Twenty-four network cables, each up to 8 mm thick and spaced 17.8 mm apart, run back from a patch panel's jacks and need tying down one by one, with ties up to 5 mm wide, so that their weight stays off the wire ends. The part spans two upright steel arms whose inner faces are 434 mm apart; measured from the middle of the panel's front, the arms' tails reach 134 mm back and stand from 9 mm below to 8 mm above the middle, with clearance holes for M3 x 6 screws, driven from outside through 1.5 mm, at 116 and 125.5 mm back and 3 mm below. Keep the first 90 mm behind the front free for jacks and fingers. The cables load it with 50 N in all, hanging or pulled to one side, and it may sag 1 mm between its ends; 50,000 are needed yearly for dry indoor racks.

A flat strip 32 mm deep and 1.5 mm thick would sag over 5 mm across 434 mm even with fixed ends. So the bar is a shelf with its long edges folded down, 6 mm in front and 11.5 mm behind. Through a tie window its second moment is about 465 mm⁴, which gives roughly 0.55 mm at 50 N on simple supports.

It is DC01 steel from a progressive die, zinc plated after forming so that the cut edges are covered. The cables cross the rounded front bend, not a sheared edge.

Behind each port a 13.5 x 14 mm window leaves a T-shaped tongue. The tie goes round its neck, 4.5 mm wide and 7 mm long, and the 8.5 mm head stops it sliding off. Corners are rounded to 0.8 mm.

The ends fold down as tabs against the arms. Each has two drawn, tapped collars giving 2.8 mm of M3 thread, and the two screws, 9.5 mm apart, keep the bar from turning.

The part in FreeCAD (millimetres):

```python
"""Cable bar. The origin is the middle of the shelf's front edge, on top."""

import FreeCAD as App
import Part
from FreeCAD import Vector

T = 1.5  # all sheet
BEND_R = 0.8  # inside every bend
FOLD = T + BEND_R
RELIEF, NOTCH_R = 0.8, 0.75  # a notch reaches this far past a bend
PORTS = 24
PITCH = 17.8
ARM_X, DEPTH = 217, 134  # to their inner faces and to their tails
BAR_SCREWS = [(y, -3) for y in (116, 125.5)]
BAR_D, BAR_H, BAR_TOP = 32, 11.5, 3.2
LIP_H = 6  # the front edge, over which the cables come
BAR_Y = DEPTH - BAR_D
BAR_NOTCH = FOLD + RELIEF
TIE_W, TIE_L, TIE_Y, TIE_R = 13.5, 14, 14.5, 0.8  # a window behind each port
NECK_W, NECK_L, HEAD_W, HEAD_L = 4.5, 7, 8.5, 4  # the T in it that takes a cable tie
M3 = 3
COLLAR_H = 1.3  # drawn and tapped collars


def vertical_edges(shape):
    """The edges along Z."""
    return [
        e
        for e in shape.Edges
        if e.BoundBox.XLength < 1e-3 and e.BoundBox.YLength < 1e-3
    ]


def rounded_block(width, length, height, radius):
    """A block along Y that stands on z = -BAR_H, its two long top edges rounded."""
    block = Part.makeBox(
        width, length, height, Vector(-width / 2, -length / 2, -BAR_H)
    )
    top = [
        e
        for e in block.Edges
        if e.BoundBox.ZMin > height - BAR_H - 1e-3 and e.BoundBox.XLength < 1e-3
    ]
    return block.makeFillet(radius, top)


def channel(width, length):
    """A folded channel along Y, its web on top at z = 0 and its flanges down."""
    inside = rounded_block(width - 2 * T, length, BAR_H - T, BEND_R)
    return rounded_block(width, length, BAR_H, FOLD).cut(inside)


def tie_window():
    """The opening round one T, whose neck stands on the edge toward the jacks."""
    window = Part.makeBox(TIE_W, TIE_L, T, Vector(-TIE_W / 2, -TIE_L / 2, -T))
    neck = Part.makeBox(NECK_W, NECK_L, T, Vector(-NECK_W / 2, -TIE_L / 2, -T))
    head = Part.makeBox(
        HEAD_W, HEAD_L, T, Vector(-HEAD_W / 2, NECK_L - TIE_L / 2, -T)
    )
    window = window.cut(neck).cut(head)
    return window.makeFillet(TIE_R, vertical_edges(window))


# shelf and end tabs
bar = channel(2 * ARM_X, BAR_D - 2 * BAR_NOTCH).translated(Vector(0, BAR_D / 2, 0))

# shelf, rear flange and front lip
below_lip = Part.makeBox(2 * ARM_X, T, BAR_H, Vector(-ARM_X, 0, -LIP_H - BAR_H))
flanges = (
    channel(BAR_D, 2 * (ARM_X - BAR_NOTCH))
    .rotated(Vector(0, 0, 0), Vector(0, 0, 1), 90)
    .translated(Vector(0, BAR_D / 2, 0))
    .cut(below_lip)
)
bar = bar.fuse(flanges).removeSplitter()

# the inner corners of the four notches
corners = App.BoundBox(-ARM_X + FOLD, FOLD, -T, ARM_X - FOLD, BAR_D - FOLD, 0)
bar = bar.makeFillet(
    NOTCH_R,
    [e for e in vertical_edges(bar) if corners.isInside(e.BoundBox.Center)],
)

window = tie_window()
windows = [
    window.translated(Vector((i - (PORTS - 1) / 2) * PITCH, TIE_Y, 0))
    for i in range(PORTS)
]
bar = bar.cut(windows)

screws = [(y - BAR_Y, z - BAR_TOP) for y, z in BAR_SCREWS]
for side in (1, -1):
    inward = Vector(-side, 0, 0)
    collars = [
        Part.makeCylinder(
            (M3 + T) / 2, COLLAR_H, Vector(side * (ARM_X - T), y, z), inward
        )
        for y, z in screws
    ]
    holes = [
        Part.makeCylinder(M3 / 2, T + COLLAR_H, Vector(side * ARM_X, y, z), inward)
        for y, z in screws
    ]
    bar = bar.fuse(collars).cut(holes)

result = bar.removeSplitter()
Part.show(result)
```
